- Purpose: a removable stop that shortens the swing of a robot's shoulder in a small cell.
- Datum: the face of a fixed round flange, 28 mm thick, and the midpoint between two neighbouring 22 mm holes in it. The holes are for M20, on a radius of 225 mm and 58.7 mm apart.
- What it stops: a 36 mm steel pin on the moving arm, parallel to the flange's axis, at a radius of 236 mm. In use the pin's end is 32 mm from the flange; pushed back, it is 54 mm away and must pass freely.
- The pin's centre must halt about 18° before the datum midpoint.
- Room: between radii of 204 and 262 mm, and up to 54 mm from the flange. Past the midpoint, as the pin comes, a fixed lug overhangs the flange and leaves only 33 mm.
- Load: the drive's 11.4 kN m at the pin, so 48 kN along the swing.
- Volume: 1500 a year, in a dusty welding shop.

I mill the block from C45 flat bar as a step: a high head that meets the pin, and a low foot for the second screw. It is 108 mm long and 45 mm wide.

The head is 52 mm high. It catches the last 20 mm of the pin in use, and clears it by 2 mm when it is pushed back. Its end face lies 54 mm from the midpoint; with the pin's 18 mm radius this halts the pin's centre 72 mm away, which is 18° at a radius of 236 mm.

Both M20 threads are cut right through the block, so the screws come from the flange's free side and no nut is needed. A 55 mm screw reaches 27 mm in, so a foot of 30 mm is enough. It lies under the fixed lug with 3 mm to spare. Even without friction, 48 kN over two screw cores of 225 mm² is 107 MPa in shear.

The outer corners reach a radius of 259 mm, 3 mm inside the limit.

CAD program (CadQuery, mm):

```python
"""Stop block. The origin lies on the flange's axis, level with its face: the datum midpoint is at z = 223, and the block rises toward -y.
The pin comes from -x; a side of -1 gives the mirror image."""

import math
import cadquery as cq

STOP_CIRCLE = 225
BLOCK_HEIGHT = (30, 52)


def polar(radius, angle):
    return radius * math.cos(math.radians(angle)), radius * math.sin(math.radians(angle))


side = 1

(foot, head), (radius, half) = BLOCK_HEIGHT, polar(STOP_CIRCLE, 7.5)
start, end = radius - 15, radius + 30
middle = (start + end) / 2

block = (
    cq.Workplane("XY", origin=(0, 0, start))
    .polyline([(side * x, y) for x, y in ((-54, 0), (54, 0), (54, -foot), (-8, -foot), (-8, -head), (-54, -head))])
    .close()
    .extrude(end - start)
    .edges("|Z and >Y").fillet(2)
    .edges("|Z and <Y").fillet(3)
    .edges(cq.selectors.NearestToPointSelector((side * 54, -foot, middle))).fillet(3)
    .edges(cq.selectors.NearestToPointSelector((side * -8, -foot, middle))).fillet(12)
)
holes = (
    cq.Workplane("XZ", origin=(0, 0, radius))
    .pushPoints([(side * half, 0), (-side * half, 0)])
    .circle(20 / 2)
    .extrude(head)
)

result = block.cut(holes)
```
